The foot of a hydraulic damper rocks on this pin in the shin of a prosthetic leg. It rocks through about 18° and back at a full bend, and through part of that at every step.

Requirements, measured from the mid-plane:
- The damper's aluminium foot is 26 mm wide and has a 10.5 mm H7 hole. The pin turns with it.
- Oil-filled sintered bushes sit in the shin's walls, from 13.2 to 20.2 mm on each side, with a 10 mm bore.
- The pin is put in from the side, through 14 mm holes in the walls, before the bushes are fitted.
- It must end within 20.3 mm of the mid-plane.
- The damper pushes with up to 7.2 kN across the pin, shared by both bushes.
- Damp and sweat get in, and nobody greases it.
- 600 a year.

Each bush takes 3.6 kN. At its centre, 3.7 mm outside the damper's foot, that bends the pin with 13 N m, or about 137 MPa in a 10 mm journal. Wear matters more than strength here. The pin is stainless 420, turned, hardened to 50 HRC and ground, so it stays smooth in the bushes without rusting.

It must be tight in the damper and free in the bushes, so it has three lands. The middle is 10.53 mm thick, a press fit of 0.03 mm. The journals are 9.97 mm, which gives 0.03 mm of running play. Because the journals are the thinner part, either end goes through the damper's hole without rubbing. The end is only about 7 mm in when the middle starts to press, and the middle is then pressed in over the foot's full 26 mm.

Cones 0.28 mm long lead the middle in. The pin is 40.4 mm long and fills both bushes to their outer faces, at 51 MPa. It is symmetrical, so it can't be fitted the wrong way round.

CAD program (CadQuery, mm):

```python
"""Pivot pin."""

import cadquery as cq

CLOSE = 0.03
PRESS = 0.03
LEAD = 0.4
PIN_STEP = 0.5
PIN_D = 10
BUSH_W = 7
BUSH_IN = 13.2
BODY_Y = 13


def rod_section(d, z0, z1, c=LEAD, between=()):
    """A round from z0 to z1 with both ends chamfered."""
    return [(d / 2 - c, z0), (d / 2, z0 + c), *between, (d / 2, z1 - c), (d / 2 - c, z1)]


PIVOT_PIN_Y, PIVOT_HOLE = BUSH_IN + BUSH_W, PIN_D + PIN_STEP
PIVOT_MIDDLE = rod_section(PIVOT_HOLE + PRESS, -BODY_Y, BODY_Y, (PIN_STEP + PRESS + CLOSE) / 2)
PIVOT_PIN_SECTION = rod_section(PIN_D - CLOSE, -PIVOT_PIN_Y, PIVOT_PIN_Y, 0.3, PIVOT_MIDDLE)

result = (
    cq.Workplane("XZ")
    .polyline([*PIVOT_PIN_SECTION, (0, PIVOT_PIN_Y), (0, -PIVOT_PIN_Y)])
    .close()
    .revolve(360, (0, 0, 0), (0, 1, 0))
)
```
